This part carries a small parts table and sets its height. Below, it is gripped in a split clamp with a 50 mm bore, 50 mm deep, and the table must adjust over 100 mm with the clamp still gripping fully. Above, it is joined for good to the middle of a mild steel plate, 19.05 mm thick, with a 40 mm hole. The table lies flat on that plate, so nothing may stand above its top face. The plate must sit square on the post. The worst load is 200 N, 323 mm to one side, along with press shock and oil. Production is 120 a year.

The clamp's 50 mm bore sets the diameter, and 49.96 mm lets the post slide when the clamp is open. At that size 200 N at 323 mm gives 65 N m and only 5 MPa, so plain S235 is ample, and it welds well to the plate.

The body is 161 mm long. Less 50 mm in the clamp, that leaves 111 mm of adjustment. At the top it steps down to a spigot, 38 mm across and 15 long. The shoulder bears on the plate's underside and keeps it square. The spigot ends 4 mm below the plate's top, which leaves a recess for weld metal under the table. The post is turned from bar in two chuckings, with a 1 mm chamfer at the foot to lead it into the clamp.

CAD program (CadQuery, mm):

```python
"""Table post."""

import cadquery as cq

TABLE_Z = 1027
SUB_T = 19.05
POST_D = 50
POST_LOW = 847
POST_SPIGOT = 38
POST_SPIGOT_L = 15

length, spigot, d = TABLE_Z - SUB_T - POST_LOW, POST_SPIGOT, POST_D - 0.04

result = (
    cq.Workplane("XY")
    .circle(d / 2)
    .extrude(length)
    .faces("<Z")
    .chamfer(1)
    .faces(">Z")
    .workplane()
    .circle(spigot / 2)
    .extrude(POST_SPIGOT_L)
    .faces(">Z")
    .chamfer(1)
)
```
